One black stone decorates the wallet clasp, and this part holds it. We make 150 a year.

The clasp gives you a flat oval face, 17.8 by 14.4 mm; take that as z = 0. In its middle stands an oval boss, 7.2 by 4.4 mm and 1.9 mm high, with its long axis along the face's. Your part must sit square on it and hide the face's edge.

The stone is an oval, 10 by 8 mm, with a flat back. Its edge is upright for 0.5 mm, then slopes inward, 0.2 mm for each 0.5 mm of height. It is 2.5 mm high in all, and its top may stand at most 6.4 mm above the face.

The stone goes in last, after polishing and plating, so it can't be held by anything that needs heat. Expect knocks, since people sit on it.

A thin metal rim burnished over the stone's sloping edge holds it without heat or glue. The part is phosphor bronze, soft enough to burnish, cast by lost wax.

The base is 18.5 by 15 mm, so it overhangs the clasp's face by 0.3 mm or more all round. Four rounded steps rise from it to 2.2 mm.

From the back, an oval opening of 7.5 by 4.7 mm fits over the boss with 0.15 mm play on each side, which centres the part for soldering. It can still turn on the boss by about 6° either way, so turn it until the overhang is even all round, and clamp it there, before it is soldered. The stone rests at 2.1 mm, on a ledge at least 1.2 mm wide and 0.2 mm clear of the boss. Its top then stands at 4.6 mm.

The rim is 0.4 mm thick and 1 mm high. That is thinner than I would trust to casting, so it is cast thicker and milled. Burnished down, it leans 0.2 mm in over the stone's edge.

The model, in CadQuery:

```python
"""Bezel. Four rounded steps, and on them a rim that is milled thin and burnished over the stone; z = 0 is its back."""

import cadquery as cq

SIDE_PLAY = 0.15
BOSS = (7.2, 4.4)
BEZEL, BEZEL_STEP, BEZEL_BASE, BEZEL_RISE = (18.5, 15), (2.1, 1.6), 1, 0.4
STONE = (10, 8)
GIRDLE = 0.5
LIP = 0.2
SEAT, SEAT_PLAY, RIM_WALL, RIM_H = 2.1, 0.05, 0.4, 1


def oval(size, less=0):
    return size[0] / 2 - less, size[1] / 2 - less


burnished = True
stock = 0

bezel = cq.Workplane("XY")
for step in range(4):
    size = [size - step * less for size, less in zip(BEZEL, BEZEL_STEP)]
    bezel = bezel.union(
        cq.Workplane("XY").ellipse(*oval(size)).extrude(BEZEL_BASE + step * BEZEL_RISE)
    )
    bezel = bezel.faces(">Z").edges().fillet(BEZEL_RISE - 0.05)

lean = LIP + SEAT_PLAY if burnished else 0


def rim(out):
    return (
        cq.Workplane("XY", origin=(0, 0, SEAT))
        .ellipse(*oval(STONE, -out))
        .workplane(offset=GIRDLE)
        .ellipse(*oval(STONE, -out))
        .workplane(offset=RIM_H - GIRDLE)
        .ellipse(*oval(STONE, lean - out))
        .loft(ruled=True)
    )


bezel = bezel.union(rim(SEAT_PLAY + RIM_WALL)).cut(rim(SEAT_PLAY - stock))
bezel = bezel.cut(cq.Workplane("XY").ellipse(*oval(BOSS, -SIDE_PLAY)).extrude(SEAT))

result = bezel
```
